When two hull sections are pushed together, something must turn them into line before their seals grip and their connector meets. That is this pin's job. The seals grip 15 mm from home.

The datum is the forward face of an 8 mm thick rib in the joint ring. The pin stands in a 5.97 mm hole through the rib. The section ahead arrives with a 4 mm plate that has a 10.6 mm hole and stops 0.5 mm from the datum. It may start 4 mm out of line.

On the rib's aft face, or 0.5 mm behind it, another 4 mm plate with a 6.4 mm hole must be located by the same pin.

The pin sees hand forces only. The space is dry, but salt gets in when the hull is open. It must never work loose. We need 36 a year.

One turned piece of 316 stainless serves both plates and resists the salt.

The middle is a 6.00 mm shank, pressed into the 5.97 mm hole. The 0.03 mm interference holds it, and the step up to the 10 mm head stops it against the forward face of the rib.

The head is 40 mm long. Its front 18 mm tapers from 10 mm to 2 mm, so the tip finds a 10.6 mm hole that is 4 mm off. The remaining 22 mm is full diameter. The plate is therefore in line about 21 mm from home, before the seals grip at 15 mm.

Aft of the rib, a 5.8 mm tail runs on for 24 mm, the last 6 mm tapered. It enters the 6.4 mm hole with 0.3 mm a side and locates the plate.

The model, in CadQuery:

```python
"""Index pin. Pressed into the rib of a ring, up to z = 0. Its head leads the section ahead; its tail is the dowel of the rack behind."""

import cadquery as cq

RIB_T = 8
INDEX_D, INDEX_L, INDEX_TAPER, INDEX_TIP = 10, 40, 18, 2  # the pin has clocked a section 21 from home; the seals grip at 15, the connector meets at 5.5
INDEX_SHANK = 6
INDEX_TAIL_D = 5.8
INDEX_TAIL_L = 24

tail = RIB_T + INDEX_TAIL_L

result = (
    cq.Workplane("XZ")
    .polyline([
        (0, -INDEX_L),
        (INDEX_TIP / 2, -INDEX_L),
        (INDEX_D / 2, INDEX_TAPER - INDEX_L),
        (INDEX_D / 2, 0),
        (INDEX_SHANK / 2, 0),
        (INDEX_SHANK / 2, RIB_T - 1),
        (INDEX_TAIL_D / 2, RIB_T),
        (INDEX_TAIL_D / 2, tail - 6),
        (INDEX_TIP / 2, tail),
        (0, tail),
    ])
    .close()
    .revolve(360, (0, 0, 0), (0, 1, 0))
)
```
